A wheel hub runs on two angular contact bearings, back to back, with a planetary stage between them. The inner bearing sits on a fixed spindle. This part carries the outer one. Distances run outward from the spindle's 60 mm end face.

- Spindle: three M6 threads, 10 deep, on a 39 mm circle from 60°.
- Three planets, 29 mm over the teeth, stand between 0 and 14 at radius 22.5 from 0°, and take up 13.4 mm of it with their shims. Their 10 mm pins end at 20.5 and need support there; 2.5 kN a pin at peak, shared with the spindle.
- A sun gear, 20 mm over the teeth, passes along the axis.
- Outer bearing: 60 × 85 × 13, from 14 to 27, loaded with 2.8 kN on a straight run and up to 6.4 kN in turns. Its preload must be adjustable at assembly.
- A 50 mm disc turns from 23.5 outward.
- 600 a year, running in grease.

The planets leave room for metal only between them, so the cheek stands on three posts. It is turned from 42CrMo4 and then milled away in three pockets of 31 mm, 1 mm clear of the teeth all round. An M6 screw runs down each post, with 2.4 mm of metal left beside its hole.

The outer bearing sits on a 60 mm seat, and a 66 mm flange presses on its inner ring from outside. Grinding the posts shorter draws the two inner rings together, so the posts' length sets the preload and no nut is needed. The planets lose as much of their 0.6 mm of play, so no more than 0.4 mm may come off.

The pins' far ends slide into sockets of 10.02 mm, each with a 4 mm vent, so that trapped grease can't hold the cheek off its seat. The 21 mm bore clears the sun by 0.5 mm. The disc turns in a 51 mm recess, with the screw heads sunk beneath it.

The model, in build123d:

```python
"""Cheek. It carries the outer wheel bearing and the output pins' far ends. Its three posts are ground to set the bearings' preload."""

import math
from build123d import *

CLEAR = {2.5: 2.7, 3: 3.4, 4: 4.5, 5: 5.5, 6: 6.6, 8: 9.0}
SINK = {5: 9.5, 6: 11.0, 8: 15.0}  # counterbores
LEAD_IN = 0.5
REAM_STOCK = 0.2
DOWEL_PLAY = 0.02
WHEEL_BEARING, WHEEL_BEARING_S = (60, 85, 13), (124, 151)  # 7912, inner and outer; S runs along the axle from midway between the two wheels, and the spindle's end face lies at 137
SPINDLE_END_S, HUB_END_S = (s + WHEEL_BEARING[2] for s in WHEEL_BEARING_S)
INNER_SHOULDER_D = 66
CHEEK_S, CHEEK_FLANGE, CHEEK_BORE, POST_D, PLANET_ROOM_D = WHEEL_BEARING_S[1], 2.5, 21, 59.5, 31
CHEEK_PCD = 39
CHEEK_SINK = 6.5
DISC_ROOM_D = 51
DISC_ROOM_S = 160
MODULE, INPUT_MODULE = 1, 0.8  # these planets' stage, and another further out
SUN_TEETH = 18
PLANET_TEETH = 27
ORBIT, INPUT_ORBIT = (module * (SUN_TEETH + PLANET_TEETH) / 2 for module in (MODULE, INPUT_MODULE))
PLANET_PIN = 10
OUTPUT_PIN_L = 30
OUTPUT_PIN_IN = 9.5
PIN_VENT = 4
PIN_SOCKET = OUTPUT_PIN_L - OUTPUT_PIN_IN - (CHEEK_S - SPINDLE_END_S) + 0.5  # in the cheek


def polar(r, angle):
    return r * math.cos(math.radians(angle)), r * math.sin(math.radians(angle))


def circle_of(d, n, start=0):
    return [polar(d / 2, start + k * 360 / n) for k in range(n)]


PLANET_SPOTS = circle_of(2 * ORBIT, 3)
CHEEK_SCREWS = circle_of(CHEEK_PCD, 3, 60)


def section(*corners):
    """Half section of a round piece from (diameter, z) corners. A third number chamfers the corner, or rounds it if negative."""
    with BuildSketch(Plane.XZ) as sketch:
        Polygon(*[(d / 2, z) for d, z, *_ in corners], align=None)
        for d, z, *edge in corners:
            if edge:
                corner = sketch.vertices().sort_by_distance((d / 2, z, 0))[0]
                chamfer(corner, edge[0]) if edge[0] > 0 else fillet(corner, -edge[0])
    return sketch.sketch


def on(z, spots, up=True):
    """Places on a face at the height z that looks up or down."""
    return [Location((x, y, z), (0 if up else 180, 0, 0)) for x, y in spots]


class Bore(BasePartObject):
    """A hole down from a face, in (diameter, depth) steps; a pointed one ends in the drill's cone."""

    def __init__(self, *steps, pointed=False):
        rim, top = [(0, 0, 0)], 0
        for d, depth in steps:
            rim += [(d / 2, 0, -top), (d / 2, 0, -depth)]
            top = depth
        rim.append((0, 0, -top - 0.3 * steps[-1][0] * pointed))
        super().__init__(Solid.revolve(Face(Wire.make_polygon(rim)), 360, Axis.Z), mode=Mode.SUBTRACT)


def z(s):
    return s - SPINDLE_END_S

seat, posts, shoulder, floor = WHEEL_BEARING[0], z(CHEEK_S), z(HUB_END_S), z(DISC_ROOM_S)
end = shoulder + CHEEK_FLANGE
with BuildPart() as cheek:
    revolve(section((CHEEK_BORE, 0), (POST_D, 0, LEAD_IN), (POST_D, posts - 1), (seat, posts), (seat, shoulder), (INNER_SHOULDER_D, shoulder),
                    (INNER_SHOULDER_D, end, 0.3), (DISC_ROOM_D, end, 0.3), (DISC_ROOM_D, floor), (CHEEK_BORE, floor)))
    with Locations(*on(0, PLANET_SPOTS, up=False)):
        Bore((PLANET_ROOM_D, posts), (PLANET_PIN + DOWEL_PLAY, posts + PIN_SOCKET), (PLANET_PIN - REAM_STOCK, posts + PIN_SOCKET + 0.5), (PIN_VENT, floor))
    with Locations(*on(floor, CHEEK_SCREWS)):
        Bore((SINK[6], CHEEK_SINK), (CLEAR[6], floor))

result = cheek.part
```
